Design the yellow cargo body of a delivery trolley: 250 litres, 80 kg, outdoors from -10 to 40 °C, scratches staying yellow. Datum: floor under the front axle; y rearward, z up.

It stands on a flat plate at z = 324.5, held from below by six M8 screws at x = ±207, y = -120, 150, 420. Lashing rings screw through at x = ±180, y = 42, 258. The frame under it reaches y = -201; above z = 290 its sides reach x = ±324, and ±346 ahead of y = -1. A 38 mm mast stands at y = 530.

A 3 mm lid on a 6.5 mm seal covers nose and roof, up to 500 wide, ending at y = 320. It lifts off 40° forward of vertical. Hinge screws: x = ±118, ±142, y = 362, roof at 1,194. Spring bracket screws: x = -12, z = 998, 1,046, facing the mast. Latch pin: y = -208, z = 687; the latch's bracket is held under the sill by two M4 screws, x = ±38. Under the nose, y = -254: M16 cable gland x = -90, M19 lock x = 90.

Maximum width 800. 300 yearly.

A large, closed, rainproof body at 300 a year suits rotomoulding. HDPE is coloured right through, and a 4 mm wall is enough because the floor lies on the plate and passes its load straight down.

The body is moulded shut, then the loading opening is routed out. The sides lean in from 332 to 270 mm half width, and the nose sweeps back. Steps slope, so that the powder coats them evenly.

The lid's seat is sunk 9.5 mm, lid plus seal, with a ledge of at least 20 mm all round. The sill is notched 48 mm wide for the latch's striker. In the back, a channel 64 mm wide at its bottom lets the body reach round the mast, with 11 mm to spare.

Under the floor a pocket takes the frame, and the nose hangs down in front as a chin. A hollow bead along the sides and back, 354 mm out, meets door posts before the walls do. The lashing holes are 20 mm, so the floor can grow round the rings' sleeves.

The model, in build123d:

```python
"""Shell."""

import math
from functools import cache
from build123d import *

SIDES = (1, -1)


def polar(r, angle):
    return r * math.cos(math.radians(angle)), r * math.sin(math.radians(angle))


TUBE = 22
UPPER_Z = 311
FRAME_FRONT = -190
FRAME_REAR = 490
FRAME_MID = (FRAME_FRONT + FRAME_REAR) / 2
FLOOR_BOLT_X = 207
FLOOR_BOLT_PITCH = 270
FLOOR_BOLTS = [(s * FLOOR_BOLT_X, FRAME_MID + k * FLOOR_BOLT_PITCH) for k in (-1, 0, 1) for s in SIDES]
LASHING_X = 180
LASHING_HALF = 108
LASHING_HOLE = 20
LASHINGS = [(s * LASHING_X, FRAME_MID + k * LASHING_HALF) for k in (-1, 1) for s in SIDES]
SKIN = [(296, 332, -318, 562, 3.4), (476, 331, -303, 561, 3.35), (656, 329, -261, 558, 3.25),
        (836, 322, -176, 550, 3.15), (1016, 304, -55, 533, 3.1), (1196, 270, 96, 506, 3.1)]
WAIST, TAIL_R, ROOF_R, CHIN_R, EDGE_R, WALL, STEP = 0.62, 70, 50, 26, 12, 4, 2
ROOF_Z = SKIN[-1][0] - STEP
SEAM = ((-243, 509), (-118, 358))  # the step falls from the nose to the sides
RELIEF, RELIEF_Z, RELIEF_DEEP, RELIEF_RAMP, STEP_RAMP = (494, 97), 443, 3, 26, 18  # the steps slope, so that the powder coats them evenly
SHELL_MIDDLE, RIM_POINTS = Vector(0, 120, 0), 150
BEAD = [(331, 294, 11), (354, 294, 11), (354, 322, 14), (338, 338, 20), (320, 368, 11), (290, 368, 11), (290, 332, 11), (331, 322.5, 5)]  # section: x, z, corner radius; 7 mm clear of the frame
BEAD_FRONT, BEAD_END, BEAD_TIP = 3, 115, 8
PLATE_T = 2.5
FLOOR_Z = UPPER_Z + TUBE / 2 + PLATE_T
CHIN_Y, CHIN_Z = FRAME_FRONT - 17, SKIN[0][0]  # the frame lies under the floor, behind the chin
CHANNEL_W, CHANNEL_Y = 64, 500  # the mast stands in a vee channel in the back
SHELL_NUT_D = 11
LID_TILT = 40
LID_T = 3
SEAL_T = 6.5
LEDGE = 20
RAMP = 40
LID_BACK = 320
LID_PLANE = Plane((0, 0, 0), x_dir=(1, 0, 0), z_dir=(0, -math.sin(math.radians(LID_TILT)), math.cos(math.radians(LID_TILT))))
LID_EDGE = [(115, 215, 130), (213, 340, 300), (228, 500, 1200), (232, 760, 900), (250, 900, 700), (250, round(Vector(0, LID_BACK, ROOF_Z).dot(LID_PLANE.y_dir)), 40)]
HINGE_X = 130
HINGE_HOLE_X = 12
ROOF_HOLE_Y = LID_BACK + 42
HINGE_SCREW_X = [s * HINGE_X + k * HINGE_HOLE_X for s in SIDES for k in SIDES]
STUD_RISE = 12
RIB = 20
SPRING_FOOT = Vector(RIB / 2 - STUD_RISE, 445, 1022)
SPRING_SCREWS = [(-12, s * 24) for s in SIDES]
LATCH = Plane(LID_PLANE.from_local_coords((0, 282, 660)), (1, 0, 0), LID_PLANE.z_dir)  # about the striker's pin
SILL = 312
SILL_NOTCH = 24
SEAT_SLOPE = 27.5
SEAT_HALF = (46, 16.5)
SEAT_AT = 8
SEAT_SCREW_X = 38
FLOOR_GLAND, RELEASE_AT, RELEASE_HOLE = (-90, -254), (90, -254), 19.5  # in the chin, lower than the cargo
GLAND_HOLE = 16.5


def outline(points, radius=0, plane=Plane.XY):
    """A closed sketch through points, its corners rounded by one radius or by one for each."""
    with BuildSketch(plane) as sketch:
        Polygon(*points, align=None)
        radii = radius if isinstance(radius, (list, tuple)) else [radius] * len(points)
        for point, r in zip(points, radii):
            if r:
                fillet(sketch.vertices().sort_by_distance((*point, 0))[0], r)
    return sketch.sketch


def nose_point(row, angle):
    z, half, nose, tail, n = row
    waist, s, c = nose + WAIST * (tail - nose), math.sin(angle), abs(math.cos(angle))
    r = (abs(s) ** n + c ** n) ** (-1 / n)
    return Vector(half * r * s, waist + (nose - waist) * r * c, z)


def lean(values, k):
    """How fast a size changes with height at row k."""
    step = SKIN[1][0] - SKIN[0][0]
    if 0 < k < len(values) - 1:
        return (values[k + 1] - values[k - 1]) / (2 * step)
    way = 1 if k == 0 else -1
    return (values[k + way] * 4 - values[k] * 3 - values[k + 2 * way]) * (way / (2 * step))


def skin_section(k, depth):
    z, half, _, tail, _ = row = SKIN[k]
    half -= depth * math.hypot(1, lean([r[1] for r in SKIN], k))
    tail -= depth * math.hypot(1, lean([r[3] for r in SKIN], k))
    points = []
    for angle in map(math.radians, range(-90, 91, 10)):
        along = (nose_point(row, angle + 1e-4) - nose_point(row, angle - 1e-4)).normalized() if abs(angle) < 1.5 else Vector(0, angle / abs(angle))
        out = Vector(along.Y, -along.X)
        points.append(nose_point(row, angle) - out * depth * math.hypot(1, lean([nose_point(r, angle) for r in SKIN], k).dot(out)))
    pitch = (points[1] - points[0]).length
    nose = Edge.make_spline(points, [Vector(0, -pitch), Vector(0, pitch)], parameters=list(range(len(points))), scale=False)
    with BuildLine() as back:
        FilletPolyline(points[-1], (half, tail, z), (-half, tail, z), points[0], radius=TAIL_R - depth)
    return Wire([nose, *back.edges()])


@cache
def skin(depth):
    """The shell's smooth body, at a depth under its outermost surface."""
    with BuildPart() as body:
        add(Solid.make_loft([skin_section(k, depth) for k in range(len(SKIN))]))
        if depth:
            split(bisect_by=Plane.XY.offset(SKIN[0][0] + depth))
            split(bisect_by=Plane.XY.offset(SKIN[-1][0] - depth), keep=Keep.BOTTOM)
        fillet(body.faces().sort_by(Axis.Z)[-1].edges(), ROOF_R - depth)
        fillet(body.faces().sort_by(Axis.Z)[0].edges(), CHIN_R - depth)
    return body.part


@cache
def lid_outline(grow):
    corners = [*LID_EDGE, *[(-x, v, r) for x, v, r in LID_EDGE[::-1]]]
    with BuildSketch() as sketch:
        add(outline([c[:2] for c in corners], [c[2] for c in corners]))
        if grow:
            offset(amount=grow)
    return sketch.face()


def prism(face):
    with BuildPart() as part:
        extrude(LID_PLANE.offset(600) * face, 500, dir=LID_PLANE.z_dir)
    return part.part


def first_hit(body, start, way):
    """Point and normal where a ray meets a body."""
    return min(body.find_intersection_points(Axis(start, way)), key=lambda hit: (hit[0] - start).length)


def rim(hits, raised):
    """Point, normal and way across, all round the foot of a step; raised points to its high side at the first hit."""
    across = [(hits[(k + 1) % len(hits)][0] - hits[k - 1][0]).cross(n).normalized() for k, (_, n) in enumerate(hits)]
    sign = math.copysign(1, across[0].dot(raised))
    return [(p, n, out * sign) for (p, n), out in zip(hits, across)]


def projected_rim(wire, plane, body):
    """The rim of a recess: an outline in a plane outside the body, thrown onto it."""
    points = [wire @ (k / RIM_POINTS) for k in range(RIM_POINTS)]
    return rim([first_hit(body, plane.from_local_coords(p), -plane.z_dir) for p in points], plane.from_local_coords(points[0]) - plane.from_local_coords(wire.center(CenterOf.MASS)))


def ramp(foot, angle, depth, heights):
    """Two loops on the sloping wall of a step, at these heights over its foot, for the surface at a depth."""
    run, shift = 1 / math.tan(math.radians(angle)), depth * math.tan(math.radians(angle / 2))
    return [[p + n * (h - depth) + out * (shift + h * run) for p, n, out in foot] for h in heights]


def lofted(*loops):
    return Solid.make_loft([Wire([Edge.make_spline(points, periodic=True, parameters=list(range(len(points) + 1)))]) for points in loops], ruled=True)


def flattened(points, normal, level):
    return [p + normal * (level - p.dot(normal)) for p in points]


@cache
def ledge_rim():
    return projected_rim(lid_outline(2).outer_wire(), LID_PLANE.offset(1200), skin(STEP + LID_T + SEAL_T))


def lid_recess(depth):
    """The sunk seat of the lid."""
    low, high = ramp(ledge_rim(), RAMP, depth, (-4, 14))
    return lofted(flattened(low, LID_PLANE.z_dir, 600), low, high, flattened(high, LID_PLANE.z_dir, 950)) - skin(STEP + LID_T + SEAL_T + depth)


@cache
def relief_rim():
    with BuildSketch() as slot:
        with Locations((0, RELIEF_Z)):
            SlotOverall(*RELIEF)
    return projected_rim(slot.face().outer_wire(), Plane.XZ.offset(400), skin(RELIEF_DEEP))


def relief(depth):
    """The round-ended panel sunk in the nose."""
    low, high = ramp(relief_rim(), RELIEF_RAMP, depth, (-2, RELIEF_DEEP + 2))
    return lofted(flattened(low, Vector(0, 1), -150), low, high, flattened(high, Vector(0, 1), -400)) - skin(RELIEF_DEEP + depth)


@cache
def seam_rim():
    (y0, z0), (y1, z1) = SEAM
    height = lambda y: sum(z0 + (z1 - z0) * min(1, max(0, (y + blend - y0) / (y1 - y0))) for blend in (-12, -6, 0, 6, 12)) / 5
    hits = []
    for k in range(RIM_POINTS):
        out, z = Vector(polar(1, 360 * k / RIM_POINTS)), z1
        for _ in range(4):
            hit = first_hit(skin(STEP), SHELL_MIDDLE + out * 600 + Vector(0, 0, z), -out)
            z = height(hit[0].Y)
        hits.append(hit)
    return rim(hits, Vector(0, 0, -1))


def below_seam(depth):
    low, high = ramp(seam_rim(), STEP_RAMP, depth, (-2, STEP + 2))
    spread = lambda points, factor, z: flattened([SHELL_MIDDLE + (p - SHELL_MIDDLE) * factor for p in points], Vector(0, 0, 1), z)
    return lofted(spread(high, 1.25, 250), high, low, spread(low, 0.5, 600))


def beads(depth):
    """The bumper beads, along each side and round the back as far as the channel."""
    _, half, _, tail, _ = SKIN[0]
    with BuildPart() as part:
        with BuildLine() as path:
            FilletPolyline((half, BEAD_FRONT + depth), (half, tail), (BEAD_END + depth, tail), radius=TAIL_R)
        with BuildSketch(Plane.XZ.offset(-BEAD_FRONT - depth)):
            add(outline([c[:2] for c in BEAD], [c[2] for c in BEAD]))
            if depth:
                offset(amount=-depth)
        sweep(path=path.line)
        fillet(part.faces().sort_by(Axis.Y)[0].edges() + part.faces().sort_by(Axis.X)[0].edges(), BEAD_TIP - depth)
        mirror(about=Plane.YZ)
    return part.part


@cache
def hull(depth):
    """The closed moulding: its outside at depth 0, its inside at the wall's depth."""
    x, back, chin, floor = CHANNEL_W / 2 + depth * math.tan(math.pi / 8), CHANNEL_Y - depth, CHIN_Y - depth, FLOOR_Z + depth
    channel = outline([(-x, back), (x, back), (x + 100, back + 100), (-x - 100, back + 100)], [14 + depth, 14 + depth, 0, 0], Plane.XY.offset(250))
    pocket = outline([(chin, 250), (600, 250), (600, floor), (chin, floor)], [0, 0, 0, 5 + depth], Plane.YZ)
    with BuildPart() as body:
        add(skin(depth))
        add(below_seam(depth), mode=Mode.INTERSECT)
        add(skin(depth + STEP))
        add(relief(depth), mode=Mode.SUBTRACT)
        add(lid_recess(depth), mode=Mode.SUBTRACT)
        extrude(channel, 1000, dir=(0, 0, 1), mode=Mode.SUBTRACT)
        extrude(pocket, 400, both=True, mode=Mode.SUBTRACT)
        edges = [edge for face in body.faces() if face.center().Z < floor + 0.01 and face.center().Y > chin - 0.01 for edge in face.edges()]
        fillet([edge for edge in edges if edges.count(edge) == 1], EDGE_R - depth)
        add(beads(depth))
    return body.part


@cache
def latch_seat():
    """Where the latch bracket's flat flange lies against the inside of the sill."""
    seat = Plane(LATCH.location * Pos(0, SEAT_AT, 0) * Rot(SEAT_SLOPE, 0, 0))
    seat = Plane(first_hit(skin(STEP + LID_T + SEAL_T + WALL), seat.origin, LATCH.z_dir)[0], seat.x_dir, seat.z_dir)
    corners = [first_hit(skin(STEP + LID_T + SEAL_T + WALL), seat.from_local_coords((SEAT_HALF[0], s * SEAT_HALF[1], -5)), seat.z_dir)[0] for s in SIDES]
    return seat.offset(min(seat.to_local_coords(corner).Z for corner in corners))


def sill_screws():
    """Point on the ledge and normal of the two screws that hold the latch bracket."""
    seat = latch_seat()
    return [(first_hit(skin(STEP + LID_T + SEAL_T), seat.from_local_coords((s * SEAT_SCREW_X, 0)), seat.z_dir)[0], seat.z_dir) for s in SIDES]


def shell_holes():
    """Point on the outside, way in and diameter of each drilled hole."""
    return [*[((*at, FLOOR_Z), (0, 0, 1), SHELL_NUT_D) for at in FLOOR_BOLTS],
            *[((*at, FLOOR_Z), (0, 0, 1), LASHING_HOLE) for at in LASHINGS],
            *[((*at, CHIN_Z), (0, 0, 1), d) for at, d in ((FLOOR_GLAND, GLAND_HOLE), (RELEASE_AT, RELEASE_HOLE))],
            *[((x, ROOF_HOLE_Y, ROOF_Z), (0, 0, -1), 5.5) for x in HINGE_SCREW_X],
            *[((x, CHANNEL_Y, SPRING_FOOT.Z + z), (0, -1, 0), 6.6) for x, z in SPRING_SCREWS],
            *[(point, -normal, 4.5) for point, normal in sill_screws()]]


@cache
def loading_outline():  # inside the ledge, above a sill that is notched for the striker
    low = LID_EDGE[0][1] + LEDGE
    with BuildSketch() as sketch:
        add(lid_outline(-LEDGE))
        with Locations((0, SILL)):
            Rectangle(600, 200, align=(Align.CENTER, Align.MAX), mode=Mode.SUBTRACT)
            Rectangle(2 * SILL_NOTCH, SILL - low, align=(Align.CENTER, Align.MAX))
        fillet([v for v in sketch.vertices() if v.Y < SILL + 0.1 and abs(v.X) > SILL_NOTCH + 1], 30)
        fillet([v for v in sketch.vertices() if abs(v.X) < SILL_NOTCH + 1], 8)
    return sketch.face()


@cache
def make_shell():
    opening = prism(loading_outline())
    surfaces = [hull(0).shell() - opening, hull(WALL).shell() - opening, (opening.shell() & hull(0)) - hull(WALL)]  # outside, inside, routed edge
    with BuildPart() as shell:
        add(Solid(Shell([face for surface in surfaces for face in surface.faces()])))
        add([Solid.make_cylinder(d / 2, WALL + 2, Plane(point, z_dir=way).offset(-1)) for point, way, d in shell_holes()], mode=Mode.SUBTRACT)
    return shell.part


result = make_shell()
```
